This link joins shoulder and elbow of a 5 kg painting robot. Origin on the shoulder axis, y along it, z up the arm.

- **Shoulder reducer:** output face at y = 58, 124 across, eight M8 and a 6 mm dowel on a 104 circle. A seal sleeve of 168 bore, 6 wide, goes round it.
- **Elbow reducer:** seat at y = 58, z = 600; body 102, twelve M5 on a 114 circle. Its motor, 84 across, reaches y = 162.
- **Shoulder motor:** axis at z = 160, 80 square, from y = 102 to 246, on an 88 x 136 plate that slides 12 mm along z. Its belt runs at y = 82.
- **Stops:** pads press either flank, at x = ±95, with 11.8 kN centred on z = 76, between y = 58 and 93.

Outside the sleeve, the link itself may not stand below y = 58; a flat cover may, between z = 97 and 280, down to y = 51. Peak torques are 900 N m at the shoulder and 335 at the elbow. Wires pass inside; covers will be made to suit. Solvent mist, 300 a year.

A hollow link with a motor room, a wire passage and two reducer seats calls for a cored casting. At 300 a year I sand cast it in A356 and mill the faces.

Round the motor I draw a bulge 190 wide and 142 deep, open on both sides: one window for belt and motor, the other for the motor's tail, which stands out past y = 200. Above it a round column, 128 across with 6 mm walls, leads to the head. At 900 N m it sees 900,000 / 67,000 = 13 MPa.

The shoulder web is 12 thick under the screws, and friction carries 8 × 26 kN × 0.15 × 52 mm = 1,620 N m. A ring 168.1 across takes the sleeve with a press fit, and its 124 bore centres the arm on the reducer. A dowel in a radial slot only clocks it.

Ribs make the flanks 14 thick where the pads press. Two ledges carry the motor plate. The head is cut at 45° for a cap, so that the elbow motor's plugs can be reached.

CAD program (FreeCAD, mm):

```python
"""Upper arm. A2 is the shoulder axis, A3 the elbow axis."""

import math
import FreeCAD as App
import Part
from FreeCAD import Vector

WAYS = {"+x": ((1, 0, 0), (0, 1, 0)), "-x": ((-1, 0, 0), (0, -1, 0)), "+y": ((0, 1, 0), (-1, 0, 0)),
        "-y": ((0, -1, 0), (1, 0, 0)), "+z": ((0, 0, 1), (1, 0, 0)), "-z": ((0, 0, -1), (1, 0, 0))}
PITCH = {3: 0.5, 4: 0.7, 5: 0.8, 6: 1, 8: 1.25, 10: 1.5, 12: 1.75}
CLEAR = {3: 3.4, 4: 4.5, 5: 5.5, 6: 6.6, 8: 9, 12: 13.5}
TAP_DRILL = {3: 2.5, 4: 3.3, 5: 4.2, 6: 5, 8: 6.8, 10: 8.5, 12: 10.2}
RUN_OUT = 2  # pitches of drilled hole under a blind thread
LEAD_IN = 0.5
PLAY = 0.04  # a spigot is this much under its seat
SLOT_PLAY = 1  # a dowel that only clocks a piece stands in a slot that is this much longer than wide
CENTRE = ((0, 0),)


def plane(origin, x_dir, z_dir):
    x_dir, z_dir = Vector(*x_dir), Vector(*z_dir)
    return App.Placement(Vector(*origin), App.Rotation(x_dir, z_dir.cross(x_dir), z_dir, "ZXY"))


def facing(way, x=0, y=0, z=0):
    """The face through a point that looks along an axis."""
    return plane((x, y, z), WAYS[way][1], WAYS[way][0])


def shifted(face, x=0, y=0, z=0):
    """A face moved along its own axes."""
    return face * App.Placement(Vector(x, y, z), App.Rotation())


def polar(radius, angle, x=0, y=0):
    return x + radius * math.cos(math.radians(angle)), y + radius * math.sin(math.radians(angle))


def circle_of(count, across, start=0):
    return tuple(polar(across / 2, start + k * 360 / count) for k in range(count))


def grid_of(xs, ys):
    return tuple((x, y) for x in xs for y in ys)


def both_sides(*spots):
    return tuple(dict.fromkeys((side * x, y) for x, y in spots for side in (1, -1)))


# Hole patterns are (kind, diameter, face, spots, depth)
def zero_groove(face, spot):
    """One of a pair across a joint's seam: a 4 mm gauge lies in both only at the axis's zero"""
    return "groove", 4, face, (spot,), 7


def earth_seat(face, spots=CENTRE):
    """The bright top of a cast pad for an earth screw, which fastens nothing else"""
    return "flat", 12, shifted(face, z=2), spots, 2


def earth_holes(face, through):
    """Such a pad, tapped from the machined side of its wall."""
    back = shifted(face, z=-through) * App.Placement(Vector(), App.Rotation(Vector(1, 0, 0), 180))
    return {"earth seat": earth_seat(face), "earth": ("tapped", 4, back, CENTRE, through + 2)}


UPPER_ARM = 600  # A2 to A3
GAP = 1  # between links
STOCK = 3  # left in cored bores and on ledges for machining
SPOT_FACE = 1.5  # left under screw heads
EARTH_PAD = 1.5  # above the cast face
RV_CARRIER = 124
RV_TAPPED_SPOTS = circle_of(8, 104, 22.5)
RV_DOWEL = polar(52, 78.75)
SPIGOT_D, SPIGOT_H = 168.1, 5  # ring that takes the shoulder reducer's output and the seal sleeve
ELBOW_UNIT_BODY, ELBOW_UNIT_SPOTS = 102, circle_of(12, 114, 15)
BIG_STAGE_PITCH, BIG_STAGE_TEETH, BIG_STAGE_LENGTH = 5, 40, 520
BIG_STAGE_MOTOR_Z, BIG_STAGE_INPUT_Z = 20, 25
BIG_CENTRES = (BIG_STAGE_LENGTH - BIG_STAGE_PITCH * BIG_STAGE_TEETH) / 2
BIG_PLATE, BIG_PLATE_SPOTS = (88, 136, 10), grid_of((-25, 25), (-57, 57))  # length, width, corner
BIG_PLATE_SEAT = (BIG_PLATE[0] + 4, BIG_PLATE[1] + 2, BIG_PLATE[2] + 1)
LEDGE_HALF, LEDGE_T = 46, 14  # ledges for the motor plates
ARM_IN, ARM_OUT, BULGE_R = 58, 200, 95  # the two faces of the upper arm's bulge, and half its width
FLANK_RIB, FLANK_RIB_Z, FLANK_RIB_END = (28, 90, 7), 80, 102
BULGE_TOP, BULGE_CORNER = 280, 80
ARM_WALL, ARM_WEB, ARM_LAND = 6, 12, 15
COLUMN_R, COLUMN_Y, FLARE_R, FLARE_FOOT, FLARE_TOP, COLUMN_BLEND, HEAD_R = 64, 123, 74, 245, 345, 9, 65.5
A2_BELT = ARM_IN - GAP + BIG_STAGE_INPUT_Z
A2_LEDGE = facing("-y", y=A2_BELT + BIG_STAGE_MOTOR_Z, z=BIG_CENTRES)
FLAT_FACE = facing("-y", y=ARM_IN)
FLAT_FOOT = 97
FLAT_INSET = 4
FLAT_LAND = 16
FLAT_SPOTS = both_sides((30, 104), (76, 104), (83, 146), (83, 199), (66, 244), (28, 267))
DEEP_FACE = facing("+y", y=ARM_OUT)
DEEP_SPOTS = both_sides((0, -87), polar(87, -45), *grid_of((87,), (4, 70, 135, 200)), (66, 251), (0, 272))
HEAD_CUT = 30
HEAD_SPOTS = circle_of(6, 104)
HEAD_FACE = shifted(plane((0, COLUMN_Y, UPPER_ARM), (1, 0, 0), (0, 1, 1)), z=HEAD_CUT)
A3_FACE = facing("-y", y=ARM_IN, z=UPPER_ARM)
A3_GAUGE_R, GAUGE_PAD = 70.5, 20  # a pad behind the head brings its zero groove out to the elbow's
ARM_EARTH = facing("+y", 66, ARM_IN + ARM_WEB + SPOT_FACE + EARTH_PAD, 27)
# Seats are a face and the steps of a bore: (diameter, depth), widest first
ARM_PILOT = (facing("-y", y=ARM_IN - SPIGOT_H), ((RV_CARRIER, SPIGOT_H), (76, SPIGOT_H + ARM_WEB + 2)))
ARM_SEAT = (A3_FACE, ((ELBOW_UNIT_BODY, 17),))
HOSE_CLIP_FACE = facing("+x", BULGE_R, 135, 123)
ARM_HOLES = {
    "carrier": ("plain", CLEAR[8], FLAT_FACE, RV_TAPPED_SPOTS, ARM_WEB + SPOT_FACE),
    "carrier screw seat": ("flat", 18, facing("+y", y=ARM_IN + ARM_WEB + 2), RV_TAPPED_SPOTS, 2),
    "dowel": ("slot", 6 + PLAY, FLAT_FACE, ((-RV_DOWEL[0], RV_DOWEL[1]),), 6),
    "A2 zero groove": zero_groove(FLAT_FACE, (-BULGE_R, 0)),
    "A3 zero groove": zero_groove(A3_FACE, (-A3_GAUGE_R, 0)),
    **earth_holes(ARM_EARTH, SPIGOT_H + ARM_WEB + SPOT_FACE + EARTH_PAD),
    "flat cover": ("blind", 4, FLAT_FACE, FLAT_SPOTS, 7.5),
    "lower bracket": ("tapped", 4, ARM_PILOT[0], ((48, 56),), SPIGOT_H + ARM_WEB + SPOT_FACE),
    "upper bracket": ("tapped", 4, A2_LEDGE, both_sides((62, 0)), LEDGE_T),
    "motor plate": ("tapped", 6, A2_LEDGE, tuple((y, x) for x, y in BIG_PLATE_SPOTS), LEDGE_T),
    "reducer": ("blind", 5, A3_FACE, ELBOW_UNIT_SPOTS, 11),
    "deep cover": ("blind", 5, DEEP_FACE, DEEP_SPOTS, 9),
    "hose clip": ("blind", 6, HOSE_CLIP_FACE, grid_of((0,), (-23, 0, 23)), 8),
    "cap": ("blind", 3, HEAD_FACE, HEAD_SPOTS, 7)}
CAP_BOSS_L = 11


def rod(face, d, start, end, spot=(0, 0)):
    """A round bar square to a face, between two heights above it."""
    return Part.makeCylinder(d / 2, end - start, Vector(*spot, start)).transformed(face.toMatrix())


def slab(sketch, face, start, end):
    """A sketch laid on a face and drawn out between two heights above it."""
    return sketch.extrude(Vector(0, 0, end - start)).transformed(shifted(face, z=start).toMatrix())


def beyond(face):
    """All the space in front of a face."""
    return Part.makeBox(2000, 2000, 1000, Vector(-1000, -1000, 0)).transformed(face.toMatrix())


def outline(*arcs):
    """A flat face inside counterclockwise arcs (x, y, radius, start, sweep) and the lines that join them."""
    points = [[Vector(*polar(radius, start + part * sweep, x, y)) for part in (0, 0.5, 1)]
              for x, y, radius, start, sweep in arcs]
    edges = []
    for arc, following in zip(points, points[1:] + points[:1]):
        edges += [Part.Arc(*arc).toShape(), Part.makeLine(arc[2], following[0])]
    return Part.Face(Part.Wire(edges))


def panel(size):
    length, width, corner = size
    x, y = length / 2 - corner, width / 2 - corner
    return outline((x, y, corner, 0, 90), (-x, y, corner, 90, 90), (-x, -y, corner, 180, 90), (x, -y, corner, 270, 90))


def spun(face, corners):
    """A solid of revolution about a face's normal, from corners (radius, height)."""
    corners = [(0, corners[0][1]), *corners, (0, corners[-1][1])]
    points = [Vector(radius, 0, height) for radius, height in corners]
    profile = Part.Face(Part.makePolygon(points + points[:1]))
    return profile.revolve(Vector(0, 0, 0), Vector(0, 0, 1), 360).transformed(face.toMatrix())


def bore(piece, *seats):
    """Cuts stepped bores, with a lead-in at the mouth, from a piece."""
    for face, steps in seats:
        tops = [0, *(depth for _, depth in steps)]
        corners = [(d / 2, -z) for (d, depth), top in zip(steps, tops) for z in (top, depth)]
        mouth = corners[0][0]
        piece = piece.cut(spun(face, [(mouth + LEAD_IN + 1, 1), (mouth, -LEAD_IN), *corners[1:]]))
    return piece


def dowel_slot(width, spot):
    angle = math.degrees(math.atan2(spot[1], spot[0]))
    return outline((*polar(SLOT_PLAY / 2, angle, *spot), width / 2, angle - 90, 180),
                   (*polar(-SLOT_PLAY / 2, angle, *spot), width / 2, angle + 90, 180))


def drill(piece, patterns):
    """Cuts hole patterns from a piece."""
    for kind, d, face, spots, depth in patterns.values():
        if kind == "slot":
            piece = piece.cut([slab(dowel_slot(d, spot), face, -depth, 0) for spot in spots])
            continue
        corners = [(d / 2, 0), (d / 2, -depth)]
        if kind == "blind":
            corners += [(TAP_DRILL[d] / 2, -depth), (TAP_DRILL[d] / 2, -depth - RUN_OUT * PITCH[d])]
        piece = piece.cut([spun(shifted(face, *spot), corners) for spot in spots])
    return piece


def earth_pads(holes):
    """Metal behind a wall for its threads."""
    _, d, face, spots, _ = holes["earth seat"]
    return [rod(face, d - 1, -7, 0, spot) for spot in spots]


def bulge_outline(inset=0, foot=None):
    """The bulge seen along A2; with foot, only what lies above that height."""
    half, corner = BULGE_R - inset, BULGE_CORNER - inset
    x, y = half - corner, BULGE_TOP - BULGE_CORNER
    top = [(x, y, corner, 0, 90), (-x, y, corner, 90, 90)]
    if foot:
        return outline(*top, (10 - half, foot + 10, 10, 180, 90), (half - 10, foot + 10, 10, 270, 90))
    return outline(*top, (0, 0, half, 180, 180))


def head_of(radius, start):
    """Barrel and ball round A3 at the top of the column."""
    tip = Vector(0, COLUMN_Y + radius, UPPER_ARM)
    crown = Vector(0, COLUMN_Y, UPPER_ARM + radius)
    middle = Vector(0, *polar(radius, 45, COLUMN_Y, UPPER_ARM))
    lines = Part.makePolygon([tip, Vector(0, start, UPPER_ARM), Vector(0, start, UPPER_ARM + radius), crown])
    profile = Part.Face(Part.Wire(lines.Edges + [Part.Arc(crown, middle, tip).toShape()]))
    return profile.revolve(Vector(0, 0, UPPER_ARM), Vector(0, 1, 0), 360)


def upper_arm_skin():
    # the flare's arc leaves the column along its side
    run, rise = FLARE_R - COLUMN_R, FLARE_TOP - FLARE_FOOT
    flare_arc_r = (run ** 2 + rise ** 2) / (2 * run)
    half_angle = math.atan2(run, rise)
    middle = Vector(0, COLUMN_Y + COLUMN_R + flare_arc_r * (1 - math.cos(half_angle)),
                    FLARE_TOP - flare_arc_r * math.sin(half_angle))
    points = [Vector(0, COLUMN_Y + r, z) for r, z in (
        (FLARE_R, FLARE_FOOT), (0, FLARE_FOOT), (0, UPPER_ARM), (COLUMN_R, UPPER_ARM), (COLUMN_R, FLARE_TOP))]
    flare = Part.Arc(points[-1], middle, points[0]).toShape()
    profile = Part.Face(Part.Wire(Part.makePolygon(points).Edges + [flare]))
    skin = profile.revolve(Vector(0, COLUMN_Y, 0), Vector(0, 0, 1), 360)
    skin = skin.fuse(slab(bulge_outline(), FLAT_FACE, ARM_IN - ARM_OUT, 30)).removeSplitter()
    # the seam where the column rises from the bulge
    seam = [e for e in skin.Edges if FLARE_FOOT < e.CenterOfMass.z < BULGE_TOP + 1
            and all(math.hypot(v.X, v.Y - COLUMN_Y) < FLARE_R for v in e.Vertexes)]
    skin = skin.makeFillet(COLUMN_BLEND, seam)
    skin = skin.fuse(head_of(HEAD_R, ARM_IN)).removeSplitter()
    skin = skin.fuse(spun(facing("-x", y=ARM_IN, z=UPPER_ARM), [(GAUGE_PAD / 2 + 3, HEAD_R - 3), (GAUGE_PAD / 2, A3_GAUGE_R)])).removeSplitter()
    return skin.cut(beyond(FLAT_FACE)).cut(beyond(HEAD_FACE)).removeSplitter()


def upper_arm_room():
    inner = COLUMN_R - ARM_WALL
    room = slab(bulge_outline(ARM_WALL), FLAT_FACE, ARM_IN - ARM_OUT + 13, -ARM_WEB - SPOT_FACE)
    room = room.makeFillet(4, [e for e in room.Edges if e.BoundBox.YLength < 0.01])
    column = facing("+z", y=COLUMN_Y) * App.Placement(Vector(), App.Rotation(Vector(0, 0, 1), 90))
    room = room.fuse(spun(column, [(inner - 9, FLARE_FOOT - 10), (inner - 9, BULGE_TOP - 4), (inner, BULGE_TOP + 20), (inner, UPPER_ARM - 80), (inner - 10, UPPER_ARM - 62), (inner - 10, UPPER_ARM - 20)])).removeSplitter()
    room = room.fuse(rod(facing("+z", y=COLUMN_Y + 22), 2 * (inner - 23), UPPER_ARM - 90, UPPER_ARM - 5)).removeSplitter()  # way of the wires behind the motor pack
    room = room.fuse(head_of(HEAD_R - ARM_WALL, ARM_IN + 15)).removeSplitter()
    room = room.cut(beyond(HEAD_FACE))
    room = room.cut([rod(HEAD_FACE, 11, -CAP_BOSS_L, 1, spot) for spot in HEAD_SPOTS])
    room = room.fuse([slab(bulge_outline(ARM_LAND), DEEP_FACE, -15, 0), slab(bulge_outline(FLAT_INSET + FLAT_LAND, FLAT_FOOT + FLAT_LAND - 2), FLAT_FACE, -15, 0)]).removeSplitter()
    room = room.fuse([rod(shifted(face, z=lift), steps[-1][0] - 2 * STOCK, -18, 0) for (face, steps), lift in ((ARM_SEAT, 0), (ARM_PILOT, -SPIGOT_H))]).removeSplitter()
    room = room.cut([Part.makeBox(50, 76, LEDGE_T + STOCK, Vector(side * (LEDGE_HALF + 25) - 25, -38, -LEDGE_T)).transformed(A2_LEDGE.toMatrix()) for side in (1, -1)])
    room = room.cut(slab(panel((13, 60, 6)), HOSE_CLIP_FACE, -13, 0))  # rib that keeps these holes blind
    room = room.cut([slab(panel(FLANK_RIB).translated(Vector(*spot)), FLAT_FACE, ARM_IN - FLANK_RIB_END, 0) for spot in both_sides((BULGE_R, FLANK_RIB_Z))])
    return room.cut(earth_pads(ARM_HOLES)).removeSplitter()


arm = upper_arm_skin().fuse(rod(FLAT_FACE, SPIGOT_D, 0, SPIGOT_H)).removeSplitter()
arm = arm.makeChamfer(LEAD_IN, [e for e in arm.Edges if e.CenterOfMass.y < ARM_IN - SPIGOT_H + 0.1])
arm = arm.cut(upper_arm_room())
arm = arm.cut(slab(panel(BIG_PLATE_SEAT).rotated(Vector(0, 0, 0), Vector(0, 0, 1), 90), A2_LEDGE, 0, STOCK + 1))
arm = bore(arm, ARM_PILOT, ARM_SEAT)
arm = drill(arm, ARM_HOLES)

result = arm.removeSplitter()
Part.show(result)
```
